- Body of a motorcycle's hand brake cylinder; 20,000 a year, three-axis mills.
- Datum: bore mouth; y inward, x forward, z up; mm.
- Piston and seals: 12.7 bore from y 22.3, swept to 61. Stop and boot: 19 recess to y 20.4, grooves 20 across at y 15.5–16.3 and 18–19.1.
- Spring, 9.6 across, ends at y 76.
- Supply at y 41; 0.5 relief port at y 51.3.
- Hose: M10 × 1.25, face at y 95; eye must not turn.
- Bar: 25.4, axis x −39, z 7; M6 screws at y 11, 35 apart.
- Lever plane drops 10° forward: pivot x 25.5, y −6; hub 9.8 thick; bolt 8.9, then M6; tail stops 7.5 out, at 40° from x to y.
- Lid: 43 × 65, centre x −10.5, y 48, z 45; M4 screws 52 apart.
- Window: 19 seat, y 48, z 27.5.
- Switch, x and y along the lever plane: M4 at x 10.5, y 4.5, seat 16 below that plane; 2.9 mm locating peg at x 12.5, y 15.
- 15 MPa in bore; 2 kN at pivot.

Cylinder, reservoir, fork and half the clamp are so close together that one casting is simplest. I choose A356-T6, gravity die cast: it can be heat treated and gives sound metal round the bore. Walls have 1.5° of draft, and slides form saddle and bore.

The barrel is 21 mm across. At 15 MPa its hoop stress is 15 × (10.5² + 6.35²) / (10.5² − 6.35²) = 32 MPa, far below yield.

A 0.5 mm drill is fragile, so a 3 mm hole from above leaves it only 0.9 mm to cut. Both ports lean 20° away from the front wall to give the drill room. A 30° lead-in, 14.9 mm wide at its mouth, guides the seals into the honed bore.

The lower ear has a counterbore whose floor takes the bolt's shoulder, so tightening doesn't pinch the 10 mm slot. A lug beside the hose face stops the eye from turning as its bolt is tightened.

Three-axis milling takes eight set-ups, two of them for the fork, which is tilted against the lid.

CAD program (CadQuery, mm):

```python
"""Body."""

import cadquery as cq
from math import cos, radians, sin, tan

TILT = 10  # lid and clamp against the lever's plane
DRAFT, STOCK, DRILL_POINT = 1.5, 1.1, 140
MOUTH_R, RECESS = 12.5, 19
BORE, BORE_END, RECESS_END, LEAD_IN, LEAD_ANGLE = 12.7, 73, 20.4, 1.1, 30  # the lead-in's mouth is 1.4 wider than the cups' lips
PRE_BORE, REAM_END, FUNNEL = 12.4, BORE_END - 0.6, 118  # the drill's cone leads the spring into its pocket
GROOVE, GROOVE_W, GROOVE_Y = 20, 1.1, 18  # for a DIN 472 19 x 1 circlip
RIB_W, RIB_Y = 0.8, 15.5  # the groove for the boot's rib, too narrow for the circlip
SPRING_POCKET, POCKET_END, PASSAGE = 10, 76, 4
BARREL_R, NOSE_R, BODY_END = 10.5, 8.5, 95
BANJO, LUG_OUT, LUG_T, LUG_H = 20, 14.5, 6, 8  # room for the hose's eye, and the lug that stops its neck from turning
OUTLET = (10, 1.25, 12)  # M10 x 1.25 banjo bolt: diameter, pitch, depth
SUPPLY, SUPPLY_Y, RELIEF, RELIEF_Y, RELIEF_SPOT, RELIEF_SPOT_Z = 2.5, 41, 0.5, 51.3, 3, 8  # ports
PORT_LEAN = -20  # away from the front wall, to give the drill room
BAR, BAR_X, BAR_Z, BAR_ROOM = 25.4, -39, 7, 14  # one-inch handlebar
CLAMP_FACE = BAR_X + 1
CLAMP_FRONT = 1
CLAMP_PITCH = 35
CLAMP_Y, CLAMP_BACK, CLAMP_THREAD = 11, 22, (6, 1, 13.5)
CLAMP_BOSS_R, CLAMP_BOSS_END = 6, -15.5
SHOULDER_TOP, SHOULDER_LOW, CROWN, PEAK_X, KNEE_X, BLEND, EDGE = 26, -7.5, 6, -16, 8, 4.5, 1.2
RES_X, RES_W, RES_R, RIM = -10.5, 41, 5, 45
RES_Y, RES_L, RES_WALL, RES_BOTTOM = 48, 63, 3.5, -3
LID_SCREW_Y, LID_BOSS, LID_THREAD = 26, 11.5, (4, 0.7, 8)
WINDOW, WINDOW_Z = 19, 27.5
WINDOW_FLOOR, WINDOW_SEAT, WINDOW_EYE, WINDOW_PAD = 3.9, 5.4, 13, 4.2
PIVOT_X, PIVOT_Y, EAR_R, EAR_ROOT, EAR_TOP, EAR_LOW, SLOT = 25.5, -6, 7.3, 5.8, 10, -11, 10
PIVOT, PIVOT_THREAD, SLOT_FLOOR, HEAD_BOSS, NUT_BOSS, SPOT_FACE = 9, 6, 6, 0.3, 2.5, 12
PILOT_Z = -SLOT / 2 - 1.5  # the bolt's shank enters the lower ear and seats on this floor
RUN_OUT, RUN_OUT_Z = 6.2, PILOT_Z - 1.5  # clears the end of the bolt's thread
STOP_ANGLE, STOP_OUT, STOP_LENGTH, STOP_CUTTER = 40, 7.5, 17, 10  # the flat behind the fork that stops the lever's tail
SWITCH_X = 10.5
SWITCH_Y = 4.5
SWITCH_SEAT = -16
SWITCH_THREAD = (4, 0.7, 7.2)
DOWEL, DOWEL_AT, DOWEL_DEPTH = 3, (12.5, 15), 3.5  # the hole for the switch's locating peg
FORK = cq.Location((0, 0, 0), (0, 1, 0), TILT)  # the fork's frame in the body's
ALONG_BORE = ((1, 0, 0), -90)  # the turn that lays z along the bore
PORTS = cq.Location((0, 0, 0), (0, 1, 0), PORT_LEAN)
CLAMP_HOLES = [(CLAMP_Y, BAR_Z + side * CLAMP_PITCH / 2) for side in (1, -1)]
LID_HOLES = [(0, side * LID_SCREW_Y) for side in (1, -1)]
HEAD_SEAT, NUT_SEAT = EAR_TOP + HEAD_BOSS, EAR_LOW - NUT_BOSS
STOP_PATH = (-8, STOP_LENGTH)


def across(y):
    """The plane square to the bore at y, with x and z as its axes."""
    return cq.Plane((0, y, 0), (1, 0, 0), (0, -1, 0))


def on_fork(x, level):
    """Where a level of the fork lies at x in the body's section."""
    return x, level / cos(radians(TILT)) - x * tan(radians(TILT))


def turned(*outline):
    """A solid of revolution about z, from its outline of (radius, z)."""
    return cq.Workplane("XZ").polyline(outline).close().revolve(360, (0, 0, 0), (0, 1, 0)).val()


def rounded(points, radius, corner=lambda x, y: True):
    """The outline of a polygon, rounded at the corners that pass the test."""
    face = cq.Face.makeFromWires(cq.Wire.makePolygon([cq.Vector(*p) for p in points], close=True))
    return face.fillet2D(radius, [v for v in face.Vertices() if corner(v.X, v.Y)]).outerWire()


def rounded_rectangle(x, y, width, length, radius):
    """The outline of a rectangle about (x, y), with round corners."""
    w, h = width / 2, length / 2
    return rounded([(x - w, y - h), (x + w, y - h), (x + w, y + h), (x - w, y + h)], radius)


def tangent_arc(center, radius, start, span, before, after):
    """Points of an arc with a tangent at each end: first end, arc's start, middle and end, last end."""
    way = 1 if span > 0 else -1

    def at(angle, along=0):
        a = radians(angle)
        return (center[0] + radius * cos(a) - way * along * sin(a),
                center[1] + radius * sin(a) + way * along * cos(a))

    return at(start, -before), at(start), at(start + span / 2), at(start + span), at(start + span, after)


def raised(outline, height, taper=DRAFT):
    """An outline in the XY plane, raised with draft."""
    return cq.Workplane(obj=outline).toPending().extrude(height, taper=taper)


def drafted(outline, up, down, taper):
    """An outline on z = 0, raised and sunk with draft both ways from that parting."""
    return raised(outline, down, taper).mirror("XY").union(raised(outline, up, taper))


def point_length(d, angle=DRILL_POINT):
    return d / 2 / tan(radians(angle / 2))


def tap_drill(d, pitch, depth):
    """Diameter and full depth of the drill for a blind thread."""
    return d - pitch, depth + 2 * pitch


def tapped(d, pitch, depth):
    """A blind tapped hole, down from z = 0."""
    core, end = tap_drill(d, pitch, depth)
    return turned((0, 2), (d / 2, 2), (d / 2, -depth), (core / 2, -depth), (core / 2, -end), (0, -end - point_length(core)))


def shoulder_section(y, rise):
    """The clamp block, seen along the bore: its top is crowned by rise, and runs out into the fork."""
    left, right, top = CLAMP_FACE - 5, PIVOT_X + 2, SHOULDER_TOP + rise
    section = rounded(
        [(left, SHOULDER_LOW), (-6, SHOULDER_LOW), on_fork(right, EAR_LOW + 3), on_fork(right, EAR_TOP - 3),
         on_fork(KNEE_X + 0.4 * rise, EAR_TOP - 0.3 + 0.55 * rise), (PEAK_X + 0.8 * rise, top), (left, top)],
        6 + 1.5 * rise, lambda x, z: left < x < right and z > 0)
    return section.moved(cq.Location(across(y)))


def reservoir():
    grow = RIM * tan(radians(DRAFT))
    waist = rounded_rectangle(RES_X, RES_Y, RES_W + 2 * grow, RES_L + 2 * grow, RES_R + grow)
    return drafted(waist, RIM + STOCK, -RES_BOTTOM, DRAFT).faces("<Z").edges().fillet(2.5)


def bracket():
    """Clamp block and fork, with the blend that ties them to the reservoir."""
    root, first, middle, last, tail = tangent_arc((PIVOT_X + 0.3, PIVOT_Y), EAR_R, -128, 128 + STOP_ANGLE, 19, 35)
    left = CLAMP_FACE - STOCK - 0.8
    plan = (
        cq.Workplane()
        .moveTo(*root)
        .lineTo(*first)
        .threePointArc(middle, last)
        .lineTo(*tail)
        .lineTo(left, CLAMP_BACK)
        .lineTo(left, root[1])
        .close()
        .val()
    )
    walls = drafted(plan, RIM - 5, 25, DRAFT)

    ears = cq.Workplane(origin=(EAR_ROOT, 0, EAR_LOW)).box(40, 80, EAR_TOP - EAR_LOW, centered=(False, True, False))
    fork = (
        walls.intersect(ears.val().moved(FORK))
        .faces(">Z")
        .edges()
        .filter(lambda e: e.Center().x > 10)  # not the edges at the root
        .fillet(EDGE)
    )

    shoulder = cq.Solid.makeLoft([shoulder_section(CLAMP_FRONT + 16 * k, rise) for k, rise in enumerate((0, CROWN, 0))])
    tank = reservoir()

    def in_corner(edge):
        """Whether an edge lies where the shoulder's top meets the reservoir."""
        p = edge.positionAt(0.5)
        if p.z <= 5 or p.y >= CLAMP_FRONT + 31:
            return False
        point = cq.Vertex.makeVertex(p.x, p.y, p.z)
        return shoulder.distance(point) < 0.01 and tank.val().distance(point) < 0.01

    block = cq.Workplane(obj=shoulder).union(tank).edges().filter(in_corner).fillet(BLEND)
    block = (
        block.faces("<Y")
        .edges()
        .filter(lambda e: e.Center().z > 1 and e.Center().x > CLAMP_FACE)
        .fillet(EDGE)
    )
    return block.union(clamp_boss()).intersect(walls).union(fork)


def clamp_boss():
    """The boss of the lower clamp screw."""
    start, first, middle, last, end = tangent_arc(CLAMP_HOLES[1], CLAMP_BOSS_R, -146, 112, 8, 8)
    beyond = (
        cq.Workplane(cq.Plane((CLAMP_BOSS_END, 0, SHOULDER_LOW), (0, 1, 0), (3, 0, -2.4)))
        .rect(80, 80)
        .extrude(40)
    )
    return (
        cq.Workplane("YZ", origin=(CLAMP_FACE - 5, 0, 0))
        .moveTo(*start)
        .lineTo(*first)
        .threePointArc(middle, last)
        .lineTo(*end)
        .close()
        .extrude(30)
        .cut(beyond)
        .faces(">X")
        .edges("not >Z")
        .fillet(5)
    )


def hose_lug():
    """Stands beside the outlet's sealing face"""
    inner, end = BANJO / 2 + 0.3, BODY_END + LUG_H
    plan = rounded(
        [(5, BODY_END - 24), (LUG_OUT, BODY_END - 8), (LUG_OUT, end), (inner, end), (inner, BODY_END + STOCK / 2), (5, BODY_END + STOCK / 2)],
        1.5, lambda x, y: x > NOSE_R)
    return drafted(plan, LUG_T / 2, LUG_T / 2, 2 * DRAFT)


def pocket():
    """The room for the fluid, round the barrel, the screw bosses and the window's pad"""
    floor, depth = RES_BOTTOM + RES_WALL, RIM + STOCK - RES_BOTTOM - RES_WALL
    lean = depth * tan(radians(DRAFT))
    room = (
        raised(rounded_rectangle(RES_X, RES_Y, RES_W - 2 * RES_WALL, RES_L - 2 * RES_WALL, 3), depth)
        .mirror("XY")
        .translate((0, 0, floor + depth))
    )
    boss = LID_BOSS + 2 * lean
    bosses = (
        cq.Workplane(origin=(RES_X, RES_Y, floor))
        .pushPoints([(0, -LID_SCREW_Y - 5), (0, LID_SCREW_Y + 5)])
        .slot2D(10 + boss, boss, 90)
        .extrude(depth, taper=DRAFT)
    )
    pad = raised(
        rounded_rectangle(RES_X + RES_W / 2, RES_Y, 2 * (RES_WALL + WINDOW_PAD + lean), WINDOW + 10, 2.5 + lean), depth
    ).translate((0, 0, floor))

    wall = BAR_X + BAR_ROOM + RES_WALL
    bar_wall = rounded(
        [(BAR_X, -5), (wall + 0.5, -5), (wall - 0.2, BAR_Z + 8), (BAR_X, BAR_Z + 25)],
        BAR_ROOM, lambda x, z: x > BAR_X + 1 and z > 0)
    bar_wall = cq.Workplane(obj=bar_wall).toPending().extrude(-BODY_END).val().moved(cq.Location(across(0)))
    barrel = cq.Workplane(across(0)).circle(BARREL_R).extrude(-BODY_END)

    room = room.cut(bosses).cut(pad).cut(bar_wall).cut(barrel)
    room = room.edges().filter(lambda e: e.Center().z < RIM).fillet(1.5)
    # more wall round the boot recess
    return room.cut(cq.Solid.makeCone(MOUTH_R + 0.5, BARREL_R - 1, 9).moved(cq.Location((0, RECESS_END - 1, 0), *ALONG_BORE)))


def channel(radius, sweep, start):
    """A drafted trough along the handlebar, open toward the cap."""
    top, first, middle, last, end = tangent_arc((BAR_X, BAR_Z), radius, 86, -sweep, 40, 20)
    return (
        cq.Workplane(across(start))
        .moveTo(*top)
        .lineTo(*first)
        .threePointArc(middle, last)
        .lineTo(*end)
        .lineTo(top[0], end[1])
        .close()
        .extrude(start - BODY_END - 30)
    )


def cast_saddle():
    return channel(BAR / 2 - STOCK, 172, -10)


def bar_room():
    """Room for the handlebar under the reservoir"""
    return channel(BAR_ROOM, 82, CLAMP_BACK - 1)


def bore_core():
    return turned(
        (0, -35), (8.4, -35), (8.4, 0), (7.9, RECESS_END - STOCK), (5.3, RECESS_END - STOCK), (3.8, BORE_END - 2), (0, BORE_END - 2)
    ).moved(cq.Location((0, 0, 0), *ALONG_BORE))


def body_casting():
    """The body as it leaves the die, with stock on what is machined."""
    barrel = turned(
        (0, 0), (MOUTH_R - 1, 0), (MOUTH_R, 1.5), (MOUTH_R, RECESS_END + 1), (BARREL_R, RECESS_END + 7), (BARREL_R, BODY_END - 12),
        (NOSE_R, BODY_END + STOCK), (0, BODY_END + STOCK + 0.3)
    ).moved(cq.Location((0, 0, 0), *ALONG_BORE))
    switch_boss = cq.Solid.makeCone(3.6, 5, 6.5, cq.Vector(SWITCH_X, SWITCH_Y, SWITCH_SEAT - STOCK))
    head_boss = cq.Solid.makeCone(5.6, 5.25, HEAD_BOSS + STOCK, cq.Vector(PIVOT_X, PIVOT_Y, EAR_TOP))
    nut_boss = cq.Solid.makeCone(4.7, 5.6, NUT_BOSS + STOCK, cq.Vector(PIVOT_X, PIVOT_Y, EAR_LOW - NUT_BOSS - STOCK))
    return (
        reservoir()
        .cut(bar_room())
        .union(bracket())
        .union(barrel)
        .union(hose_lug())
        .union(switch_boss.moved(FORK))
        .union(head_boss.moved(FORK))
        .union(nut_boss.moved(FORK))
        .cut(pocket())
        .cut(cast_saddle())
        .cut(bore_core())
    )


def bore():
    """Boot recess with its two grooves, bore, spring pocket and the passage to the outlet."""
    grooves = [corner for y, width in ((RIB_Y, RIB_W), (GROOVE_Y, GROOVE_W))
               for corner in ((RECESS / 2, y), (GROOVE / 2, y), (GROOVE / 2, y + width), (RECESS / 2, y + width))]
    return turned(
        (0, -20), (RECESS / 2, -20), *grooves, (RECESS / 2, RECESS_END), (BORE / 2 + LEAD_IN, RECESS_END),
        (BORE / 2, RECESS_END + LEAD_IN / tan(radians(LEAD_ANGLE))), (BORE / 2, REAM_END), (PRE_BORE / 2, REAM_END), (PRE_BORE / 2, BORE_END),
        (SPRING_POCKET / 2, BORE_END + point_length(PRE_BORE - SPRING_POCKET, FUNNEL)), (SPRING_POCKET / 2, POCKET_END),
        (PASSAGE / 2, POCKET_END), (PASSAGE / 2, BODY_END), (0, BODY_END)
    ).moved(cq.Location((0, 0, 0), *ALONG_BORE))


def fork_cuts():
    """Slot, pivot, lever stop, and the switch's seat and peg hole, in the fork's frame."""
    spot = SPOT_FACE / 2
    slot = cq.Workplane(origin=(0, SLOT_FLOOR - 30, -SLOT / 2)).box(45, 30, SLOT, centered=False)
    pivot = turned(
        (0, NUT_SEAT - 2), (spot, NUT_SEAT - 2), (spot, NUT_SEAT), (PIVOT_THREAD / 2, NUT_SEAT), (PIVOT_THREAD / 2, RUN_OUT_Z), (RUN_OUT / 2, RUN_OUT_Z),
        (RUN_OUT / 2, PILOT_Z), (PIVOT / 2, PILOT_Z), (PIVOT / 2, HEAD_SEAT), (spot, HEAD_SEAT), (spot, HEAD_SEAT + 2), (0, HEAD_SEAT + 2))
    stop = (
        cq.Workplane(origin=(STOP_OUT + STOP_CUTTER / 2, sum(STOP_PATH) / 2, SLOT / 2 - 20))
        .slot2D(STOP_PATH[1] - STOP_PATH[0] + STOP_CUTTER, STOP_CUTTER, 90)
        .extrude(20)
    )
    switch = cq.Location((SWITCH_X, SWITCH_Y, SWITCH_SEAT), (1, 0, 0), 180)
    peg = cq.Solid.makeCylinder(DOWEL / 2, DOWEL_DEPTH + 1, cq.Vector(*DOWEL_AT, EAR_LOW - 1))
    return [
        slot.val(),
        pivot.moved(cq.Location((PIVOT_X, PIVOT_Y, 0))),
        stop.val().moved(cq.Location((PIVOT_X, PIVOT_Y, 0), (0, 0, 1), STOP_ANGLE)),
        cq.Solid.makeCylinder(STOP_CUTTER / 2, 2).moved(switch),
        tapped(*SWITCH_THREAD).moved(switch),
        peg,
    ]


def make_body():
    machined = cq.Workplane(origin=(CLAMP_FACE, 0, RIM - 100)).box(100, 300, 100, centered=(False, True, False))
    body = body_casting().intersect(machined)

    # the way of the fluid
    outlet = cq.Location((0, BODY_END, 0), *ALONG_BORE)
    relief = turned((0, 0), (RELIEF / 2, 0), (RELIEF / 2, RELIEF_SPOT_Z - 0.75), (RELIEF_SPOT / 2, RELIEF_SPOT_Z), (RELIEF_SPOT / 2, MOUTH_R), (0, MOUTH_R))
    body = (
        body.cut(bore())
        .cut(cq.Solid.makeCylinder(BANJO / 2, LUG_H).moved(outlet))
        .cut(tapped(*OUTLET).moved(outlet))
        .cut(cq.Solid.makeCylinder(SUPPLY / 2, MOUTH_R).moved(PORTS * cq.Location((0, SUPPLY_Y, 0))))
        .cut(relief.moved(PORTS * cq.Location((0, RELIEF_Y, 0))))
    )

    for x, y in LID_HOLES:
        body = body.cut(tapped(*LID_THREAD).moved(cq.Location((RES_X + x, RES_Y + y, RIM))))

    window = turned(
        (0, -5), (WINDOW_EYE / 2, -5), (WINDOW_EYE / 2, 0), (WINDOW / 2, 0), (WINDOW / 2, WINDOW_SEAT),
        (WINDOW / 2 + 2 * tan(radians(LEAD_ANGLE)), WINDOW_SEAT + 2), (0, WINDOW_SEAT + 2))
    body = body.cut(window.moved(cq.Location((WINDOW_FLOOR, RES_Y, WINDOW_Z), (0, 1, 0), 90)))

    body = body.cut(cq.Solid.makeCylinder(BAR / 2, CLAMP_BACK + 5).moved(cq.Location((BAR_X, -1, BAR_Z), *ALONG_BORE)))
    for y, z in CLAMP_HOLES:
        body = body.cut(tapped(*CLAMP_THREAD).moved(cq.Location((CLAMP_FACE, y, z), (0, 1, 0), -90)))

    for tool in fork_cuts():
        body = body.cut(tool.moved(FORK))
    return body


result = make_body()
```
